- Job: long side wall of a wheel box on a rail-going welding machine. Two walls make a box, and there is a box on each side of the car.
- Datum: the car's mid-length, at floor level.
- Above: a welded deck, its underside at 208 mm.
- Wheel axles: 40 mm, at ±665 mm along and 90 mm up. Each passes through the wall with a key standing 3 mm proud.
- Axle bearings: flange housings on the box's outer faces, each held by two M14 x 30 bolts, 144 mm apart in a level line. The housing flange is 15 mm thick.
- Fork tines: 150 x 50 mm, at ±400 mm along, passing straight through at a mid-height of 161 mm.
- Box ends: outer faces at ±850 mm.
- Load: 3 kN up at each axle.
- Keep at least 15 mm above the floor.
- 240 a year.

The wall has to carry two axles and still let a fork through. I cut it from 16 mm S235 plate, 1,700 x 188 mm, which leaves 20 mm to the floor. The laser makes the outline and all large openings in one pass.

The fork pockets are 190 x 64 mm with 8 mm corners. They sit high, with 15 mm of plate above them, so that 109 mm stays whole below. At the pocket's inner edge the axle load makes 3 kN x 360 mm = 1.1 kN m. That is about 34 MPa in the lower strip alone.

The axle holes are 54 mm, so axle and key pass freely; the bearing housings locate the axle. Their M14 threads go right through, and the plate is symmetrical about its middle, so one part serves all four places. With the 15 mm flange, the bolt fills 15 of the 16 mm of thread. The threads are made in a jig after welding, when the plate has stopped moving.

CAD program (FreeCAD, mm):

```python
"""Side plate, lying flat: x runs along the car from its mid-length, y up from the plate's lower edge, 20 above the floor."""

import FreeCAD as App
import Part
from FreeCAD import Vector

BOTH = (-1, 1)
CAR_L = 1700
CAR_CLEAR = 20
DECK_Z = 220
DECK_T = 12
SIDE_T = 16
SIDE_H = DECK_Z - DECK_T - CAR_CLEAR
POCKET_W, POCKET_H, POCKET_Y, POCKET_Z = 190, 64, 400, 161
AXLE_D = 40
AXLE_Y = 665
AXLE_Z = 90
UCFL_BOLTS = 144

SIDE_PLATE_HOLES = [Vector(i * AXLE_Y + j * UCFL_BOLTS / 2, AXLE_Z - CAR_CLEAR, 0) for i in BOTH for j in BOTH]

plate = Part.makeBox(CAR_L, SIDE_H, SIDE_T, Vector(-CAR_L / 2, 0, 0))

cuts = []
for i in BOTH:
    corner = Vector(i * POCKET_Y - POCKET_W / 2, POCKET_Z - CAR_CLEAR - POCKET_H / 2, 0)
    pocket = Part.makeBox(POCKET_W, POCKET_H, SIDE_T, corner)
    upright = [e for e in pocket.Edges if e.BoundBox.ZLength > SIDE_T / 2]
    cuts.append(pocket.makeFillet(8, upright))
for i in BOTH:
    # passes the axle with its key
    cuts.append(Part.makeCylinder(AXLE_D / 2 + 7, SIDE_T, Vector(i * AXLE_Y, AXLE_Z - CAR_CLEAR, 0)))
for point in SIDE_PLATE_HOLES:
    cuts.append(Part.makeCylinder(14 / 2, SIDE_T, point))

result = plate.cut(cuts)
Part.show(result)
```
